Grease at 40 bar reaches the side of a press drive from behind and has to be split here between two metering valves that point forward. The inlet and both outlets take G1/4 nipples with 8 mm of thread and 22 mm hexagons; their axes lie 19 off the housing's face, the outlets 18 above and below the inlet. One M5 thread, 15 deep, in the housing stands on the inlet's level, 7 behind the outlet nipples' seats and 21 ahead of the inlet's. The valves are 26.4 across and 16 ahead of their seats, and on some units an outlet is shut by a plug with 12 mm of thread. Plan for 300 a year in factory dust.

A small block with crossing drillings does this job, so I mill it from aluminium 6061-T6: 28 between the nipple seats, 62 high and 32 deep. The two outer edges at its upper and lower ends are rounded by 10.

One 5 mm bore runs in from one end, 49 deep, and meets the inlet and both outlets. Its mouth is tapped M6 for a set screw that closes it. The outlets are tapped 15 deep, so that the 12 mm plug seats fully; the inlet only takes a nipple, and 10 is enough.

The M5 screw passes between the outlets, with its head countersunk. Its 5.5 hole leaves 1.75 mm of wall to the cross bore, so both holes are drilled in a jig.

The part in FreeCAD (millimetres):

```python
"""Distributor. It lies with its back on z = 0, the housing's face: z points away from the housing, x to the rear and y along its height.
The origin is on the inlet's level, midway between the nipple seats."""

import math
import FreeCAD as App
import Part
from FreeCAD import Vector

# Threads: diameter, pitch
M5, M6 = (5, 0.8), (6, 1)
G14 = (13.16, 1.337)  # ISO 228 G1/4
CLEARANCE = {M5: 5.5}
SUNK_HEAD = {M5: (11.2, 3)}  # ISO 10642: head, key
DRILL_POINT = 140
PASSAGE_D = 6  # from the inlet's thread into the cross bore
G14_DEPTH = 10
SPLITTER = (28, 62)
SPLITTER_H = 32
OUTLET_PITCH = 36
SPLITTER_SCREW = -7
VALVE_LIFT = 19
SPLITTER_R = 10
SPLITTER_PORT_DEPTH = 15
CROSS_BORE_L = 49
CROSS_PLUG_DEPTH = 10
# Holes: start point, drilling direction
OUTLETS = [(Vector(-SPLITTER[0] / 2, side * OUTLET_PITCH / 2, VALVE_LIFT), Vector(1, 0, 0)) for side in (1, -1)]
INLET = (Vector(SPLITTER[0] / 2, 0, VALVE_LIFT), Vector(-1, 0, 0))
CROSS_BORE = (Vector(0, SPLITTER[1] / 2, VALVE_LIFT), Vector(0, -1, 0))


def core(thread):
    """The tap drill."""
    d, pitch = thread
    return round(d - pitch, 1)


def point_length(d):
    return d / 2 / math.tan(math.radians(DRILL_POINT / 2))


def plain_hole(shape, place, d, depth):
    start, direction = place
    return shape.cut(Part.makeCylinder(d / 2, depth, start, direction))


def drilled_hole(shape, place, d, depth):
    start, direction = place
    shape = plain_hole(shape, place, d, depth)
    return shape.cut(Part.makeCone(d / 2, 0, point_length(d), start + direction * depth, direction))


def tapped_hole(shape, place, thread, depth):
    d, pitch = thread
    shape = plain_hole(shape, place, d, depth)
    return drilled_hole(shape, place, core(thread), depth + 2 * pitch)


def countersunk_hole(shape, place, thread, depth):
    start, direction = place
    head_r = SUNK_HEAD[thread][0] / 2
    shape = plain_hole(shape, place, CLEARANCE[thread], depth)
    return shape.cut(Part.makeCone(head_r, 0, head_r, start, direction))


block = Part.makeBox(SPLITTER[0], SPLITTER[1], SPLITTER_H, Vector(-SPLITTER[0] / 2, -SPLITTER[1] / 2, 0))
top_edges = [
    e for e in block.Edges
    if e.CenterOfMass.z > SPLITTER_H - 0.01 and abs(e.CenterOfMass.y) > SPLITTER[1] / 2 - 0.01
]
block = block.makeFillet(SPLITTER_R, top_edges)

for outlet in OUTLETS:
    block = tapped_hole(block, outlet, G14, SPLITTER_PORT_DEPTH)

block = tapped_hole(block, INLET, G14, G14_DEPTH)
block = drilled_hole(block, INLET, PASSAGE_D, SPLITTER_PORT_DEPTH)

block = plain_hole(block, CROSS_BORE, M6[0], CROSS_PLUG_DEPTH)
block = drilled_hole(block, CROSS_BORE, core(M6), CROSS_BORE_L)

screw = (Vector(SPLITTER_SCREW, 0, SPLITTER_H), Vector(0, 0, -1))
block = countersunk_hole(block, screw, M5, SPLITTER_H)

result = block.removeSplitter()
Part.show(result)
```
